Two taper roller bearings, back to back, carry the shaft of a hydraulic wheel motor. Something must hold their outer rings apart in the housing.
- Seat: 67.97 mm bore, 43 mm deep from its front shoulder to the plate that closes it.
- Outer rings: 68 mm outside, 14.5 mm wide, one at each end of the seat. Their facing ends open to 57 mm.
- Fit: rings and spacer together must fill the seat without end play, although seat depth and ring width vary from motor to motor.
- Inside: a 46 mm sleeve turns with the shaft, and leakage oil flows along it from one bearing to the other.
- Axial load: 19.9 kN, being 13.5 kN from case oil at 140 bar on the 35 mm shaft, plus 0.5 × 20.5 / 1.6 = 6.4 kN that the front bearing's radial load adds.
- Oil from −20 to 75 °C.
- Quantity: 3,000 a year.

Width is the size that matters here: 43 − 2 × 14.5 = 14 mm. Because the seat and the bearing rings vary, the spacer is turned from C45 tube with stock on its faces, then ground until the set fills its own housing. A plain ring with two flat faces makes that a simple job.

The outside is 67.7 mm, 0.27 mm smaller than the seat. It slides in without a press, and it needs no closer fit because it only passes force along the axis.

The bore is 61 mm. That keeps the ring 2 mm a side outside the 57 mm openings of the bearing rings, so it doesn't narrow the oil's path, and it stands 7.5 mm clear of the turning sleeve.

The section left is π/4 × (67.7² − 61²) = 677 mm². At 19.9 kN it sees 29 MPa, which C45 carries without hardening.

The part in build123d (millimetres):

```python
"""Outer spacer."""

from build123d import *

BEARING_OD = 68
SPACER_W = 14
OUTER_SPACER = (61, BEARING_OD - 0.3, SPACER_W)


def half_section(points):
    with BuildSketch(Plane.XZ) as section:
        with BuildLine():
            Polyline(points, close=True)
        make_face()
    return section.sketch


def band(inner_d, outer_d, z0, z1):
    return half_section([(inner_d / 2, z0), (outer_d / 2, z0), (outer_d / 2, z1), (inner_d / 2, z1)])


def plain_ring(inner_d, outer_d, width):
    with BuildPart() as ring:
        revolve(band(inner_d, outer_d, 0, width), Axis.Z)
    return ring.part


result = plain_ring(*OUTER_SPACER)
```
